Inside a 24-bit encoder, a small shaft carries the glass code disc and is driven by a coupling. Please design that shaft.

Measure from the rear face of its bearing pair, forward toward the motor. Two bearings, 8 mm bore and 5 mm wide each, fill 0 to 10; their inner rings are 10.6 mm across and will be glued on. A coupling hub with a 6 mm bore, 4 mm deep, is pressed on from 10.5 to 14.5.

Behind the bearings, the housing's boss ends at -1.5. The disc is glass, 44 mm across, 1 mm thick, with an 18 mm bore. Its front face belongs at -3.7. It is shifted under a microscope until its track runs true, then glued, so it needs a little play.

Speed 3000 rpm, hardly any load, up to 100 °C. 20,000 a year.

Everything here serves true running. The spindle is turned from 303 stainless bar, which cuts cleanly and needs no coating. Stub, journal, disc table and pilot are then ground in one holding between centres, so they share one axis; hence the 2.5 mm centres in both ends.

The journal is 7.98 mm, leaving 0.02 mm for the adhesive in the bearings. It ends at a 10 mm shoulder, which bears on the inner ring only. The shoulder is 2 mm long, so the table behind it passes the housing's boss with 0.5 mm to spare.

The table is 26 mm across and 1.7 mm thick, and gives the glass a 4 mm wide seat. The pilot is 17.96 mm: the disc can shift by 0.02 mm to each side while it is centred.

The stub is 6.02 mm, a press fit in the coupling hub.

The part in CadQuery (millimetres):

```python
"""Encoder spindle. z points forward, toward the motor; the rear face of the bearing pair lies at z = -183."""

import math
import cadquery as cq

LEAD = 0.5
ENCODER_BEARING = (8, 16, 5, 10.6)
Z_REAR_BEARING = -152
PRESS_GRIP = 0.04
REAR_CENTRE = 2.5  # across the centres in both ends
STUB_D, STUB_LENGTH = 6, 4  # for the coupling hubs
Z_STUB = Z_REAR_BEARING - 1
COUPLING_GAP = 0.75
INSERT_H = 10
Z_INSERT = Z_STUB - STUB_LENGTH - COUPLING_GAP - INSERT_H
Z_SPINDLE = Z_INSERT - COUPLING_GAP
Z_ENCODER_BEARINGS, BOND_GAP = -183, 0.02  # the pair is bonded under preload
SPINDLE_SHOULDER_D, TABLE_D, TABLE_T, Z_CODE = 10, 26, 1.7, -186.7
CODE_BORE = 18
CODE_T = 1


def slope(angle):
    return math.tan(math.radians(angle))


def spindle_points():
    """The spindle's contour (r, z), from the coupling stub to the pilot of the code disc."""
    stub, journal, pilot = (STUB_D + PRESS_GRIP / 2) / 2, (ENCODER_BEARING[0] - BOND_GAP) / 2, CODE_BORE / 2 - 0.02
    z_stub, z_table = Z_SPINDLE - STUB_LENGTH, Z_CODE + TABLE_T
    return [(stub - 0.3, Z_SPINDLE), (stub, Z_SPINDLE - LEAD), (stub, z_stub), (journal - 0.3, z_stub), (journal, z_stub - LEAD),
            (journal, Z_ENCODER_BEARINGS), (SPINDLE_SHOULDER_D / 2, Z_ENCODER_BEARINGS), (SPINDLE_SHOULDER_D / 2, z_table),
            (TABLE_D / 2, z_table), (TABLE_D / 2, Z_CODE), (pilot, Z_CODE), (pilot, Z_CODE - CODE_T + 0.3), (pilot - 0.3, Z_CODE - CODE_T)]


contour = spindle_points()
r, z_front, z_rear = REAR_CENTRE / 2, contour[0][1], contour[-1][1]
spindle = (
    cq.Workplane("XZ")
    .polyline([(0, z_front - r / slope(30)), (r, z_front), *contour, (r, z_rear), (0, z_rear + r / slope(30))])
    .close()
    .revolve(360, (0, 0), (0, 1))
)

result = spindle
```
